Scissor masts and folding links on a satellite turn on ground steel shoulder screws, 9.97 mm across. This bearing lines their pivots. It sits in a reamed 12 mm hole through an aluminium part 19 mm thick. In the masts that part is a box tube with walls of only 1.5 mm, so the hole supports it at two narrow edges. Washers or neighbouring parts run against both faces, and nothing may stand proud. Each pivot swings through part of a turn, a few times on the ground and once in orbit, in vacuum and without oil or grease, under 100 N at most. A year's satellite takes 40.

Forty pieces are a short run on a lathe, and phosphor bronze against ground steel is a safe pair when the lubricant is only dry molybdenum disulphide. The pressure is low: 100/(10 × 19) = 0.5 MPa.

A press fit would hold on nothing but two 1.5 mm edges in the box tubes, and could push their walls apart. So the bush is bonded. It is 11.95 mm across, which leaves 0.05 mm on diameter for adhesive and still centres it.

The bore is 10 mm, for 0.03 mm of play on the screw. At 19 mm the bush is as long as its hole is deep, and both faces end flush. One end has a 0.3 mm chamfer to lead it in.

CAD program (build123d, mm):

```python
"""Pivot bush."""

from build123d import *

BOND = 0.1  # usual room for the adhesive in a round seat, on diameter; this bush leaves half of it
PIN_D = 10
BUSH_D = 12
MAST_ARM = (40, 19)


def turned(*profile):
    """Revolves a half section of (radius, height) corners about Z."""
    with BuildSketch(Plane.XZ) as section:
        Polygon(*profile, align=None)
    revolve(section.sketch, Axis.Z)


length = MAST_ARM[1]

r = BUSH_D / 2 - BOND / 4
with BuildPart() as part:
    turned((PIN_D / 2, 0), (r - 0.3, 0), (r, 0.3), (r, length), (PIN_D / 2, length))

result = part.part
```
